At each front corner of a mobile robot's chassis, a post stands on the 8 mm steel plate to which a swivel caster is bolted, and carries a mount for the load above, with an M10 thread right through it. The plate's top is 163 mm above the floor, and the mount's flange must rest at 348 mm; its round spigot, 25.6 mm across, reaches 21 mm down into the post. On the way up the post passes through a 4 mm deck, whose underside is at 195 mm, in a 30.4 mm square hole, and two horizontal rails meet its flat sides between 318 and 348 mm. The worst load is a caster striking a door sill: 720 N backward and 670 N upward at the wheel's axle, 62.5 mm above the floor and 38 mm behind the post's middle. 60 are needed a year.

The deck's square hole, the flat-ended rails and the round spigot all point to standard 30 mm square tube. It is S235, sawn to 185 mm and welded, with no other shaping than a vent hole and a seam filed flush inside the top.

The sill strike bends it most at the deck's underside: 720 N × 132.5 mm + 670 N × 38 mm = 121 N m. With a 2 mm wall and rounded corners the section modulus is 1,860 mm³, so the stress is 65 MPa, little more than a quarter of yield. That wall also leaves a 26 mm opening, into which the 25.6 mm spigot drops with 0.2 mm a side, once the tube's inner weld seam is filed flush over the top 25 mm.

The plate closes the lower end. The mount's thread leaves the top open, unless a screw keeps spatter out of it during welding. For that case a 4 mm vent at mid-length lets the hot air out, so it does not blow through the last of the weld.

The model, in build123d:

```python
"""Front post. z = 0 is the top of the plate it stands on, 163 mm above the floor."""

from build123d import *

CASTER_H = 155
PLATE_T = 8
PAD_TOP = CASTER_H + PLATE_T
TUBE, STEEL_WALL, TUBE_R, VENT_D = 30, 2, 3, 4
BASE_H = 352
NUT_FLANGE_T = 4
RAIL_TOP = BASE_H - NUT_FLANGE_T
UNDER = (Align.CENTER, Align.CENTER, Align.MAX)


def facing(at, way, across=None):
    """A place whose z points along way, and whose x along across."""
    return Plane(at, x_dir=across, z_dir=way).location


def radial(angle, radius, z):
    return Rot(0, 0, angle) * facing((radius, 0, z), (1, 0, 0), (0, 1, 0))


def drill(places, d, depth):
    """Holes down the z of each place."""
    with Locations(*places):
        Cylinder(d / 2, depth, align=UNDER, mode=Mode.SUBTRACT)


wall = STEEL_WALL
z0 = 0
z1 = RAIL_TOP - PAD_TOP
vent = True

with BuildPart() as part:
    with BuildSketch(Plane.XY.offset(z0)):
        RectangleRounded(TUBE, TUBE, TUBE_R + wall - STEEL_WALL)
        RectangleRounded(TUBE - 2 * wall, TUBE - 2 * wall, TUBE_R - STEEL_WALL, mode=Mode.SUBTRACT)
    extrude(amount=z1 - z0)
    if vent:
        drill([radial(0, TUBE / 2, (z0 + z1) / 2)], VENT_D, wall)

result = part.part
```
